This plate closes a humanoid robot's torso, carries its neck and is where a gantry lifts it. Datum: centre of the neck drive's rear face, which stands on it; y forward.

- Neck drive: 60 diameter, four M2.5 on a 55 circle at 45 degrees, two 2.5 dowels at x ±27.5.
- Side plates: inner faces at x ±62, 6 thick, level with this plate's top and notched there 10.5 deep from y 3 to 33; M5 screws at y -44 and 38, 5 down.
- Shoulder drives: 82 diameter, lying crosswise outside x 68, axes at y 0, 51 down.
- Neck collar: reaches x ±68; M3 at x ±44, y 0.
- Body panels: M3 at the front (x 0, y 46, 5 down) and rear (x ±52, y -58, 4.5 down).
- Head cables rise at about y -41.
- Two DIN 580 M8 eyes, 13 mm thread, 36 wide, clear of the collar.

One eye may briefly carry all 73 kg. We build 20 a year.

The eyes have to stand outside the collar, which puts them at x ±88, beyond the side plates. So the 10 mm plate grows an ear on each side.

The shoulder drives' crowns come up exactly to the plate's underside at y 0. The ears therefore start at y 7 and run to 29, where the drive has already curved 0.6 mm away.

Hanging on one eye, the ear's root sees 73 × 9.81 × 26 mm = 18.6 N m. On 22 by 10 mm that is 51 MPa, well within 6061-T6. A 7 mm boss under each eye gives the M8 thread 17 mm of length.

The plate is milled from one piece. A slot behind the drive passes the cables, and a 36 mm hole under it saves weight. Side plates and panels screw into the plate's edges, and the neck drive is screwed on from below.

The part in build123d (millimetres):

```python
"""Torso top. Heights count from the robot's hip pitch axis, so the neck drive's rear face, the brief's datum, is at z = 528."""

import math
from dataclasses import dataclass, replace
from build123d import *

X, Y, Z = Vector(1, 0, 0), Vector(0, 1, 0), Vector(0, 0, 1)
WAIST_Z = 147  # the waist drive's output
NECK_Z = 579
DOWEL_FREE = 0.02  # over a dowel's size: the reamed hole that comes off it
DRILL_POINT = 0.36  # a 140 degree point's depth over its radius


@dataclass(frozen=True)
class Thread:
    pitch: float
    clear: float
    counterbore: float
    cap: tuple  # ISO 4762: head diameter, key
    button: tuple = ()  # ISO 7380: head diameter, key


THREAD = {2: Thread(0.4, 2.4, 4.4, (3.8, 1.5)), 2.5: Thread(0.45, 2.9, 5.2, (4.5, 2), (4.7, 1.5)), 3: Thread(0.5, 3.4, 6.5, (5.5, 2.5), (5.7, 2)),
          4: Thread(0.7, 4.5, 7.8, (7, 3), (7.6, 2.5)), 5: Thread(0.8, 5.5, 9.5, (8.5, 4)), 6: Thread(1, 6.6, 11, (10, 5), (10.5, 4)), 8: Thread(1.25, 9, 15, (13, 6), (14, 5))}
CAP, BUTTON = "ISO4762", "ISO7380"  # class 10.9, all set with threadlocker


@dataclass(frozen=True)
class Circlip:
    groove: float
    width: float  # of the groove
    collar: float  # from the groove to the shaft's end, with its chamfer
    thick: float
    back: float
    lug: tuple  # height, width, hole, the gap between the two


CIRCLIP = {8: Circlip(7.6, 0.9, 1.1, 0.8, 1.5, (3.2, 2.4, 1.2, 1.8)), 12: Circlip(11.5, 1.1, 1.4, 1, 1.8, (3.3, 3.4, 1.7, 3.3))}  # DIN 471


def facing(at, way, top=None):
    """A place whose Z axis points that way, with its Y axis toward top."""
    return Location(Plane(Vector(at), x_dir=top.cross(way) if top else None, z_dir=way))


def flip(place):
    """The same place on the other side of x = 0."""
    p = Plane(place)
    return Location(Plane((-p.origin.X, p.origin.Y, p.origin.Z), (p.x_dir.X, -p.x_dir.Y, -p.x_dir.Z), (-p.z_dir.X, p.z_dir.Y, p.z_dir.Z)))


class Pattern:
    def moved(self, place):
        return replace(self, places=tuple(place * p for p in self.places))

    @property
    def opposite(self):
        return replace(self, places=tuple(map(flip, self.places)))


@dataclass(frozen=True)
class Screws(Pattern):
    """Each place lies on the tapped face and points to the head, which bears a grip away."""
    d: float
    length: float
    grip: float
    places: tuple
    standard: str = CAP


@dataclass(frozen=True)
class Dowels(Pattern):
    """Each place lies on the joint's face and points to the piece that comes off."""
    d: float
    length: float
    proud: float
    places: tuple
    slot: float = 0


def screws(d, length, grip, way, *points, standard=CAP):
    return Screws(d, length, grip, tuple(facing(p, way) for p in points), standard)


def shell_screws(length, way, *points):
    return screws(3, length, length - 5, way, *points, standard=BUTTON)


def pair(x, y, z):
    return (x, y, z), (-x, y, z)


def bolt_circle(count, d, z, start=0.5):
    """Even spaces, with a gap toward +y."""
    return [(d / 2 * math.sin(a), d / 2 * math.cos(a), z) for a in (math.tau * (k + start) / count for k in range(count))]


def dowel_pair(d, length, way, bolts, z, spaces=1):
    """Two dowels on a bolt circle, so many of its spaces to each side of +y."""
    return Dowels(d, length, 4 if d > 3 else 3, tuple(facing(p, way) for p in pair(*bolt_circle(*bolts[:2], z, spaces)[0])))


FLANGE = 2
SPIGOT, WEB = 2, 2  # of output flange and retainer, on the bearing; the housing's shoulder between bearing and ring gear
ROTOR_BEARING_W = 5
BEARING_GAP = 2
WAVE_HIGH = 0.9
BEARING_PLATE_T = 2.5
BOARD_T = 1.6
MAGNET_GAP = 2
PHASE_PITCH = 4
SENSE_PITCH = 2
STATOR_KEY = (3, 6, 1.2)  # a dowel in the housing's wall clocks the stator to the board: diameter, length, how far it stands into the bore
RIM_GAP = 1.5  # the cover's rim ends this far beside the board's power copper
GEAR_PLAY = 0.3


@dataclass(frozen=True)
class Drive:
    name: str
    outside: float
    length: float  # with the cover
    cover: float
    lip: float
    roller: tuple  # crossed roller bearing: bore, outside, width, rollers' circle
    stages: tuple  # of each planetary stage: the sun's pitch circle, the ring's, face width, planets
    gear: tuple  # both stages' ring: outside, width with the housing's shoulder before it; outside and length of its nose, which holds the first stage inside the motor's end turns
    stator: tuple  # outside, bore, stack, length over the windings, bare rim
    rotor_bore: float
    ball: tuple  # rotor bearings: number, bore, outside, inner ring's outside
    pilot: float
    output_bolts: tuple  # count, circle, thread, length, grip
    front_bolts: tuple
    rear_bolts: tuple
    retainer_bolts: tuple  # thread, length, grip
    dowels: tuple  # diameter and length: in the output, in the housing
    bridge: tuple  # the board's row of transistors: y, pitch, width of their gap pad
    sense: tuple  # where the thermistor's pins stand
    motor: tuple  # rated and peak N m, top rpm at 48 V, pole pairs
    most: float  # N m that the reducer bears; the driver limits the current to it
    amps: tuple  # from the supply at rated power and at most; in a phase at most
    grams: tuple  # stator, rotor, crossed roller bearing, whole reducer, its sun gear
    key: float = 0  # length of the two dowels that key the ring gear; the shrink fit alone holds the small one
    slot: float = 0  # for the output's second dowel

    ratio = property(lambda s: math.prod(1 + annulus / sun for sun, annulus, *_ in s.stages))
    annulus = property(lambda s: s.stages[1][1])
    face_z = property(lambda s: -s.lip - SPIGOT)
    roller_z = property(lambda s: -s.lip - s.roller[2])
    web_z = property(lambda s: s.roller_z - WEB)
    gear_z = property(lambda s: s.roller_z - s.gear[1])
    nose_z = property(lambda s: s.gear_z - s.gear[3])
    stage_z = property(lambda s: (s.web_z - s.stages[1][2], s.nose_z + s.stages[0][2] + GEAR_PLAY))  # the carrier between the stages
    key_z = property(lambda s: (s.web_z + s.gear_z) / 2)
    key_r = property(lambda s: s.outside / 2 - 0.2 - s.key)
    keys = property(lambda s: [facing((0, way * s.key_r, s.key_z), Y * way) for way in (1, -1) if s.key])
    clip = property(lambda s: CIRCLIP[s.ball[1]])
    clip_z = property(lambda s: (s.nose_z - s.clip.collar - s.clip.width, s.nose_z - s.clip.collar))
    hub_z = property(lambda s: s.clip_z[0] - 2 * ROTOR_BEARING_W - BEARING_GAP)
    spacer_z = property(lambda s: s.hub_z + ROTOR_BEARING_W)
    wave_z = property(lambda s: s.spacer_z + BEARING_GAP - WAVE_HIGH)
    winding = property(lambda s: (s.stator[3] - s.stator[2]) / 2)
    stack_z = property(lambda s: s.gear_z - BEARING_PLATE_T - 1 - s.winding)
    rotor_top = property(lambda s: min(s.stack_z + 2, s.nose_z - BEARING_PLATE_T - 1))
    rotor_z = property(lambda s: s.rotor_top - s.stator[2] - 4)
    stator_key = property(lambda s: facing((0, STATOR_KEY[2] - s.stator[0] / 2, s.stack_z - s.stator[2] + 2.5), -Y))
    board_z = property(lambda s: s.stack_z - s.stator[2] - s.winding - 2.5)
    magnet_z = property(lambda s: s.board_z + MAGNET_GAP)
    cover_z = property(lambda s: s.cover - s.length)
    plate_d = property(lambda s: s.stator[0] - 2 * s.stator[4] + 1.6)
    flange_r = property(lambda s: math.floor(s.roller[3] - 1) // 2)
    board_d = property(lambda s: s.stator[0] - 2)
    board_hole_x = property(lambda s: s.stator[0] / 2 - 3.6)
    board_room = property(lambda s: s.stator[0] - 11.5)
    phase_y = property(lambda s: 0.5 - (s.stator[0] + s.stator[1]) // 4)
    phase_pins = property(lambda s: [(PHASE_PITCH * k, s.phase_y) for k in (-1, 0, 1)])
    sense_pins = property(lambda s: [(s.sense[0] + way * SENSE_PITCH / 2, s.sense[1]) for way in (-1, 1)])
    rim_x = property(lambda s: 3 * s.bridge[1] + RIM_GAP)
    socket_pins = property(lambda s: [(x, s.socket_y + 1.5) for x in (-4.2, 4.2, -1, 1)])  # plus, minus, CAN
    socket_y = property(lambda s: s.board_d / 2 - 5)
    board_screws = property(lambda s: screws(2, 5, BOARD_T, Z, *pair(s.board_hole_x, 0, s.board_z - BOARD_T)))
    output = property(lambda s: screws(*s.output_bolts[2:], Z, *bolt_circle(*s.output_bolts[:2], FLANGE)))
    front = property(lambda s: screws(*s.front_bolts[2:], Z, *bolt_circle(*s.front_bolts[:2], 0)))
    rear = property(lambda s: screws(*s.rear_bolts[2:], -Z, *bolt_circle(*s.rear_bolts[:2], -s.length)))
    retainer = property(lambda s: screws(*s.retainer_bolts, Z, *bolt_circle(s.front_bolts[0], (s.roller[1] + s.outside) / 2, s.face_z, 0), standard=BUTTON))
    output_dowels = property(lambda s: replace(dowel_pair(*s.dowels[0], Z, s.output_bolts, FLANGE), slot=s.slot))
    front_dowels = property(lambda s: dowel_pair(*s.dowels[1], Z, s.front_bolts, 0, (s.front_bolts[0] - 1) / 4))
    rear_dowels = property(lambda s: dowel_pair(*s.dowels[1], -Z, s.rear_bolts, -s.length))


SMALL = Drive("Small", outside=60, length=49, cover=2.5, lip=2, roller=(25, 41, 8, 32), stages=((10, 35, 1.5, 3), (10, 35, 3.3, 3)), gear=(45, 8, 0, 0),
              stator=(50, 35, 8, 16, 1.6), rotor_bore=26, ball=(688, 8, 16, 10.6), pilot=9, output_bolts=(4, 18, 3, 16, 4), front_bolts=(4, 52, 3, 12, 3),
              rear_bolts=(4, 55, 2.5, 10, 2.5), retainer_bolts=(3, 8, 2.2), dowels=((3, 14), (2.5, 12)), bridge=(-11.5, 4.2, 5), sense=(10.5, 19),
              motor=(0.25, 0.7, 5000, 7), most=13, amps=(3.5, 9, 9), grams=(84, 33, 50, 55, 2))
FRAME_HALF, SIDE_T, FRAME_BACK, FRAME_FRONT = 62, 6, -84, 72
EDGE_X = FRAME_HALF + SIDE_T / 2
FLOOR_T, SHELF_Z, TOP_BACK, TOP_FRONT = 10, 358, -58, 46
TOP_Z = NECK_Z - FLANGE - SMALL.length
FLOOR_SCREWS, SHELF_SCREWS, TOP_SCREWS = (screws(5, 16, SIDE_T, X, *((FRAME_HALF, y, z + FLOOR_T / 2) for y in ys)) for z, ys in
                                          ((WAIST_Z, (-62, -6, 50)), (SHELF_Z, (-72, 63)), (TOP_Z - FLOOR_T, (-44, 38))))
LIFTING_X, LIFTING_Y, LIFTING_Z, LIFTING_R = 88, 18, 535, 11  # the top plate's two ears reach out over the shoulder drives
LIFTING_THREADS = screws(8, 13, 0, Z, *pair(LIFTING_X, LIFTING_Y, LIFTING_Z))  # for the gantry's DIN 580 eyes, which are out while it is on show
PANEL_SCREWS = {"abdomen": shell_screws(30, Y, *pair(EDGE_X, FRAME_FRONT, 296)), "chest": shell_screws(30, Y, *pair(EDGE_X, FRAME_FRONT, 440)),
                "throat": shell_screws(30, Y, (0, TOP_FRONT, TOP_Z - FLOOR_T / 2)), "hatch": shell_screws(30, -Y, *pair(24, FRAME_BACK, SHELF_Z + FLOOR_T / 2)),
                "back": shell_screws(30, -Y, *pair(EDGE_X, FRAME_BACK, 386), *pair(52, TOP_BACK, TOP_Z - 4.5))}
NECK_YAW_DRIVE = facing((0, 0, NECK_Z - FLANGE), Z, -Y)
COLLAR_SCREWS = shell_screws(20, Z, *pair(44, 0, TOP_Z))


def disc(r, u=0, v=0):
    return Pos(u, v) * Face(Wire.make_circle(r))


def outline(*corners):
    """A polygon through corners (u, v) or (u, v, fillet radius)."""
    points, ends, edges = [Vector(c[:2]) for c in corners], [], []
    for k, (p, corner) in enumerate(zip(points, corners)):
        a, b = (points[k - 1] - p).normalized(), (points[(k + 1) % len(points)] - p).normalized()
        r, half = sum(corner[2:]), math.radians(a.get_angle(b)) / 2
        ends.append((p + a * (r / math.tan(half)), p + b * (r / math.tan(half))))
        if r:
            edges.append(Edge.make_three_point_arc(ends[k][0], p + (a + b).normalized() * (r / math.sin(half) - r), ends[k][1]))
    edges += [Edge.make_line(ends[k - 1][1], ends[k][0]) for k in range(len(ends)) if (ends[k - 1][1] - ends[k][0]).length > 1e-5]
    return Face(Wire(edges))


def rect(u0, u1, v0, v1, r=0):
    return outline((u0, v0, r), (u1, v0, r), (u1, v1, r), (u0, v1, r))


def twin(*corners):
    """A polygon that is symmetric about u = 0, from the corners of its +u half."""
    return outline(*corners, *((-c[0], *c[1:]) for c in reversed(corners) if c[0]))


def hull(*circles):
    """The outline of a belt round circles (u, v, radius), given anticlockwise."""
    normals, edges = [], []
    for (u0, v0, r0), (u1, v1, r1) in zip(circles, circles[1:] + circles[:1]):
        normals.append(math.atan2(v1 - v0, u1 - u0) - math.acos((r0 - r1) / math.hypot(u1 - u0, v1 - v0)))
    on = lambda c, a: Vector(c[0] + c[2] * math.cos(a), c[1] + c[2] * math.sin(a))
    for k, c in enumerate(circles):
        a, b = normals[k - 1], normals[k]
        edges.append(Edge.make_line(on(circles[k - 1], a), on(c, a)))
        if c[2]:
            edges.append(Edge.make_three_point_arc(on(c, a), on(c, a + (b - a) % math.tau / 2), on(c, b)))
    return Face(Wire(edges))


def across(axis, at):
    return Pos(axis * at) * Location(Plane.YZ if axis == X else Plane.XZ if axis == Y else Plane.XY)


def pad(axis, start, end, *sketches, mode=Mode.ADD):
    """Extrudes sketches from start to end along the axis."""
    extrude([sketch.moved(across(axis, start)) for sketch in sketches], amount=end - start, dir=axis, mode=mode)


def pocket(axis, start, end, *sketches):
    pad(axis, start, end, *sketches, mode=Mode.SUBTRACT)


def bores(places, *profile):
    """The same turned hole at each place."""
    tool = Solid.revolve(outline(*profile).moved(Location(Plane.XZ)), 360, Axis.Z)
    add([tool.moved(place) for place in places], mode=Mode.SUBTRACT)


def clearance(*patterns, above=12):
    """Clearance holes, counterbored from the heads' seat outward."""
    for p in patterns:
        r, head = THREAD[p.d].clear / 2, THREAD[p.d].counterbore / 2
        bores(p.places, (0, -1), (r, -1), (r, p.grip), (head, p.grip), (head, p.grip + above), (0, p.grip + above))


def tapped(*patterns, through=0):
    """Tapped holes: blind, two pitches past the screw's tip and drilled two more, or through a wall so thick."""
    for p in patterns:
        r, pitch = p.d / 2, THREAD[p.d].pitch
        deep, core = p.length - p.grip + 2 * pitch, (p.d - pitch) / 2
        blind = [(r, -deep), (core, -deep), (core, -deep - 2 * pitch), (0, -deep - 2 * pitch - core * DRILL_POINT)]
        bores(p.places, (0, 0), (r, 0), *([(r, -through), (0, -through)] if through else blind))


def dowel_holes(*patterns, through=0):
    """The reamed holes that come off dowels: blind, or through a wall so thick, which lies behind the joint's face if negative."""
    for p in patterns:
        r, deep = (p.d + DOWEL_FREE) / 2, through or p.proud + 1
        bores(p.places[:1] if p.slot else p.places, (0, 0), (r, 0), (r, deep), (0, through or deep + r * DRILL_POINT))
        if p.slot:  # it points at the round hole, so its flanks still take torque
            hole, slot = map(Plane, p.places)
            at = facing(slot.origin, slot.z_dir, hole.origin - slot.origin)
            extrude(hull((0, -p.slot / 2, r), (0, p.slot / 2, r)).moved(at), amount=deep, dir=slot.z_dir, mode=Mode.SUBTRACT)


edge = [(FRAME_HALF, LIFTING_R, 3.5), (LIFTING_X + LIFTING_R, LIFTING_R, LIFTING_R - 0.5)]
ear = [(x, LIFTING_Y - y, r) for x, y, r in edge] + [(x, LIFTING_Y + y, r) for x, y, r in reversed(edge)]
with BuildPart() as part:
    pad(Z, TOP_Z - FLOOR_T, TOP_Z, twin((FRAME_HALF, TOP_BACK, 3), *ear, (FRAME_HALF, TOP_FRONT, 3)))
    pad(Z, TOP_Z, LIFTING_Z, disc(LIFTING_R - 1, LIFTING_X, LIFTING_Y), disc(LIFTING_R - 1, -LIFTING_X, LIFTING_Y))
    pocket(Z, 0, TOP_Z, disc(18), rect(-16, 16, -50, -32, 8))
    clearance(SMALL.rear.moved(NECK_YAW_DRIVE))
    dowel_holes(SMALL.rear_dowels.moved(NECK_YAW_DRIVE), through=FLOOR_T)
    tapped(COLLAR_SCREWS, through=FLOOR_T)
    tapped(LIFTING_THREADS, through=LIFTING_Z - TOP_Z + FLOOR_T)
    tapped(TOP_SCREWS, TOP_SCREWS.opposite, PANEL_SCREWS["throat"], PANEL_SCREWS["back"])

result = part.part
```
